Two electrical cabinets hang back to back behind a welding machine, with two uprights between them, one near each side. You design the upright; we need 40 a year.

Heights are from its foot, which stands on a flat steel tube. A steel cross tube joins its top end, 655 mm up. Each cabinet is 600 mm wide, 700 mm high and 240 mm deep, and weighs about 30 kg. It hangs on M6 flange bolts at 66 and 606 mm, and these lie 268 mm from the cabinet's middle. The upright's outer face is flush with the cabinet's side.

Operators lean on the doors with perhaps 200 N near the top. The bolts can only be reached from the cabinet's side.

Square tube gives each cabinet a flat face and is equally stiff both ways. I take 50.8 × 50.8 mm with a 6.35 mm wall in S235, sawn to 655 mm. The thick wall is there for the bolts: it holds an M6 thread of one diameter, so nobody has to reach a nut inside.

Two holes at 66 and 606 mm go through both walls, so one drilling serves both cabinets. They lie 6.6 mm off the tube's middle, because its outer face is flush at 300 mm and the bolts are at 268 mm. The bolt's flange still sits on the flat.

A 200 N push at the top bends the foot with 131 N m. On a section modulus of about 14,000 mm³ that is 9 MPa, and the top moves about 0.25 mm.

The part in build123d (millimetres):

```python
"""Column."""

from build123d import *

T6 = 6.35
TUBE_R = 7  # the tube's outer corner radius
STOCK_TOP = 1063
PEDESTAL = 127
PEDESTAL_TOP = STOCK_TOP + PEDESTAL
COLUMN = 50.8
COLUMN_L = 655
BOX_Z = 1196
BOX_W = 600
BOX_BOLTS = [(x, z) for x in (-268, 268) for z in (60, 600)]
UP = (0, 0, 1)
PX = (1, 0, 0)
PY = (0, 1, 0)
CUT = Mode.SUBTRACT


def at(x=0, y=0, z=0, axis=UP, along=None):
    """A place whose z points along the axis."""
    return Location(Plane((x, y, z), along or (PY if abs(axis[0]) > 0.9 else PX), axis))


def peg(diameter, length, *places, mode=Mode.ADD):
    """A cylinder that stands on each place."""
    with Locations(*places):
        Cylinder(diameter / 2, length, align=(Align.CENTER, Align.CENTER, Align.MIN), mode=mode)


def bore(diameter, depth, *places):
    """A flat-bottomed or through hole from each place, along its axis."""
    peg(diameter, depth, *places, mode=CUT)


def box_tube(wide, high, wall, length, radius=TUBE_R):
    """Rectangular hollow section along z."""
    with BuildSketch() as section:
        RectangleRounded(wide, high, radius)
        RectangleRounded(wide - 2 * wall, high - 2 * wall, radius - wall, mode=CUT)
    extrude(section.sketch, length)


with BuildPart() as tube:
    box_tube(COLUMN, COLUMN, T6, COLUMN_L)
    bore(6, COLUMN, *[at(x - BOX_W / 2 + COLUMN / 2, -COLUMN / 2, BOX_Z - PEDESTAL_TOP + z, PY) for x, z in BOX_BOLTS if x > 0])

result = tube.part
```
